The fixed core of a small outrunner motor, which drives a quadcopter's propeller at up to 40,000 rpm. Heights are from the face of the arm it stands on.

- Arm: four M2 screws on a 9 mm circle come up from below and reach 2 mm above the face.
- Two ball bearings, 5 mm outside, 2.5 mm wide, with inner rings 3.1 mm across. One ends flush at height 0, the other at 10.3 mm. The rotor's thrust reaches the lower one's inner ring from below, through a clip on the shaft.
- Wound stator: 6.2 mm bore, from 6.3 to 10.3 mm high, to be bonded on.
- A rotating ring, 16.8 mm inside and 18.4 mm outside, comes down to 5.7 mm.
- Three 1.3 mm leads leave the stator near the arm.
- Thrust 4.3 N upward, torque 0.04 N m.
- Damp air and grit; 20,000 a year.

Both bearings and the stator must share one axis, so this is a lathe part: a tube in aluminium 6061-T6, with the feet milled afterwards and the whole anodised.

The bearing seats finish at 4.99 mm, a light press, one from each end. All sizes here are after anodising: a film 0.01 mm thick builds up by about half of that on each face, so the seats are bored 5.00 mm and close to 4.99 mm. Between them the bore narrows to 4.2 mm. That makes a shoulder for each outer ring and stays clear of the 3.1 mm inner rings. Thrust pushes the lower bearing up against its shoulder.

Outside, the tube is 6.8 mm up to a step at 6.3 mm, on which the stator sits. Above the step it is 6.16 mm, which leaves 0.02 mm all round for glue and a wall of 0.58 mm over the upper bearing.

Four lugs take the arm screws. They are only 2.3 mm high, which leaves the leads 3.4 mm under the rotating ring. The screws engage over only 2 mm, one diameter. The motor's torque asks little of them: 0.04 N m over four screws at 4.5 mm is 2.2 N each.

CAD program (OpenSCAD, mm):

```openscad
// Motor base.

$fn = 96;

M2 = 2;
BREAK = 0.2;
FOOT_CIRCLE = 9;
LUG_R = 1.9;
LUG_H = 2.3;
TUBE_D = 6.2;
SHOULDER_D = 6.8;
TUBE_TOP = 10.3;
BEARING_OD = 5;
BEARING_W = 2.5;
TUBE_BORE = 4.2;
BEARING_SEAT = BEARING_OD - 0.01;
STATOR_H = 4;
STATOR_Z = TUBE_TOP - STATOR_H;
GLUE_LINE = 0.02;
eps = 0.01;

// Four lugs about the tube, with the lead's way between them.
module foot_outline() {
    offset(r = -1.1) offset(delta = 1.1) {
        for (angle = [45, 135])
            rotate(angle) hull()
                for (x = [-1, 1])
                    translate([x * FOOT_CIRCLE / 2, 0]) circle(LUG_R);
        circle(SHOULDER_D / 2 + 0.4);
    }
}

module tube() {
    r = TUBE_D / 2 - GLUE_LINE;
    rotate_extrude()
        polygon([
            [0, 0], [SHOULDER_D / 2, 0], [SHOULDER_D / 2, STATOR_Z],
            [r, STATOR_Z], [r, TUBE_TOP - BREAK],
            [r - BREAK, TUBE_TOP], [0, TUBE_TOP]
        ]);
}

// two bearing seats with a shoulder between them
module bore() {
    seat = BEARING_SEAT / 2;
    lead = BREAK / 2;
    rotate_extrude()
        polygon([
            [0, -eps], [seat + lead, -eps], [seat + lead, 0],
            [seat, lead], [seat, BEARING_W],
            [TUBE_BORE / 2, BEARING_W], [TUBE_BORE / 2, TUBE_TOP - BEARING_W],
            [seat, TUBE_TOP - BEARING_W], [seat, TUBE_TOP - lead],
            [seat + lead, TUBE_TOP], [seat + lead, TUBE_TOP + eps],
            [0, TUBE_TOP + eps]
        ]);
}

difference() {
    union() {
        linear_extrude(LUG_H) foot_outline();
        tube();
    }
    bore();
    for (angle = [45 : 90 : 315])
        rotate(angle) translate([FOOT_CIRCLE / 2, 0, -eps])
            cylinder(h = LUG_H + 2 * eps, r = M2 / 2);
}
```
